In a 400 V class servo motor, each of the 36 stator slots needs insulation between its copper wires and the steel core.

- The slot is 160 mm long. Measured from the shaft's axis, it runs from 56.8 mm, where it is 4.9 mm wide, to 77 mm, where it is 8.5 mm wide with 1.5 mm corner radii.
- Wires enter from the bore through a 2.5 mm mouth, which must stay open until they are in.
- A channel-shaped wedge then closes the slot. Its legs lie inside the insulation and reach out to 60.2 mm from the axis.
- The end turns start 4 mm beyond each core face; stay inside that.
- Voltage to the core: 600 V from the DC link.
- The winding may reach 155 °C, and is impregnated with resin.
- Leave as much of the slot as possible to copper, and let its heat through.
- Yearly need: 108,000.

Insulation takes room from the copper and slows its heat, so the liner should be as thin as the voltage and handling allow. Aramid paper stands 155 °C and the resin. It is cut and folded into a channel.

At 0.25 mm thick it sees 600 / 0.25 = 2.4 kV/mm, about a tenth of what such paper withstands. It fills about 12 mm² of a 135 mm² slot; doubling the thickness would cost as much copper room again.

The channel follows the slot's floor and both flanks, with 1.5 mm outer corner radii so that it lies against the steel. It is open towards the bore, which lets the wires in. Its legs end at 56.8 mm from the axis, so the wedge laps them by 3.4 mm and no bare steel in the slot faces the copper.

At 166 mm long it stands out 3 mm at each end, which keeps the wires off the core's edge.

The model, in CadQuery:

```python
"""Slot liner."""

from math import cos, radians, tan
import cadquery as cq

CORE_L = 160
SLOTS = 36
TOOTH_W = 5
SLOT_FILLET = 1.5
SHOULDER_R = 56.8
SLOT_R = 77
LINER_T, CUFF = 0.25, 3


def mirrored(points):
    """An outline that is symmetric about X, from its upper half."""
    return [(x, -y) for x, y in points] + points[::-1]


def flank(r, inset=0):
    """A point on the side of a slot, between teeth of even width."""
    half = radians(180 / SLOTS)
    return r, r * tan(half) - (TOOTH_W / 2 + inset) / cos(half)


def slot_room(inset):
    return (
        cq.Workplane("XY")
        .polyline(mirrored([flank(SHOULDER_R, inset), flank(SLOT_R - inset, inset)]))
        .close()
        .extrude(CORE_L + 2 * CUFF)
        .edges("|Z and >X")
        .fillet(SLOT_FILLET - inset)
    )


liner = slot_room(0).cut(slot_room(LINER_T))

result = liner
```
